The control desk of a test machine is a welded sheet-steel shell. Its rear wall must close the shell and still give access to the electrics. Heights are from the floor, x from the middle.

- The wall fits between side sheets 443 mm apart, from the desk floor at 33 mm to the top sheet's underside at 1,048.5 mm.
- A carrier 379 mm wide and 520 mm high must pass out through it.
- A removable cover, 434 x 860 mm and centred at 570 mm, is held by six M5 screws at x = -206 and +206 mm, at its mid height and 400 mm above and below.
- Entries at 80 mm height: an M32 cable gland at x = 120 and an M20 mains inlet at x = -120 mm.
- A main switch for a 22 mm hole, with a body 38 mm square, sits above the cover at x = -120 mm.
- The wall needs an M4 earth point.
- Indoors. 30 a year.

A flat laser-cut sheet of 1.5 mm DC01 is enough, since the side sheets are welded to it and stiffen it. At 30 a year the laser also cuts every hole without tooling.

The opening is 386 x 836 with rounded corners. That gives the 379 carrier 3.5 a side, and the cover overlaps the edge by 24 at the sides and 12 at top and bottom.

The frame left at each side is 28.5 wide. It holds three pressed-in M5 nuts in 6.4 holes, because 1.5 mm of sheet is too thin for a thread.

Gland, inlet and earth stud sit in the strip below the cover. The main switch is at 1,024, where its 38 body fits between the cover and the desk's top. The wall is powder-coated with the shell, with the earth point masked.

The model, in CadQuery:

```python
"""Desk back, drawn lying flat: y is the height above the floor, z = 0 is the inner face."""

import cadquery as cq

SIDES = (-1, 1)
CLINCH = {4: (5.4, 7.9), 5: (6.4, 8.7)}  # shank, body
SHEET = 1.5
GLAND_M = 32
EARTH_M = 4
DESK_W = 446
DESK_H = 1050
DESK_FOOT_H, DESK_FLOOR_T = 30, 3
DESK_IN = DESK_W - 2 * SHEET
DESK_FLOOR_TOP = DESK_FOOT_H + DESK_FLOOR_T
BUTTON_HOLE = 22.3
HATCH_W, HATCH_H, HATCH_Z, ENTRY_Z, LOOM_X, MAINS_X = 434, 860, 570, 80, -120, 120
MAIN_SWITCH_Z = 1024


def pair(across, along=0):
    """Two places that lie opposite each other."""
    return [(side * across / 2, side * along / 2) for side in SIDES]


HATCH_HOLES = [(x, HATCH_Z + y) for x, _ in pair(HATCH_W - 22) for y in (-400, 0, 400)]
SHELL_EARTH = (40, ENTRY_Z)

opening = (
    cq.Workplane("XY")
    .center(0, HATCH_Z)
    .rect(HATCH_W - 48, HATCH_H - 24)
    .extrude(SHEET)
    .edges("|Z")
    .fillet(8)
)

result = (
    cq.Workplane("XY", origin=(0, DESK_FLOOR_TOP, 0))
    .box(DESK_IN, DESK_H - SHEET - DESK_FLOOR_TOP, SHEET, centered=(True, False, False))
    .cut(opening)
    .faces(">Z")
    .workplane(origin=(0, 0, 0))
    .pushPoints(HATCH_HOLES)
    .hole(CLINCH[5][0])
    .pushPoints([(-LOOM_X, ENTRY_Z)])
    .hole(GLAND_M + 0.3)  # gland M32
    .pushPoints([SHELL_EARTH])
    .hole(EARTH_M)
    .pushPoints([(-MAINS_X, ENTRY_Z)])
    .hole(20.5)  # inlet M20
    .pushPoints([(-MAINS_X, MAIN_SWITCH_Z)])
    .hole(BUTTON_HOLE)
)
```
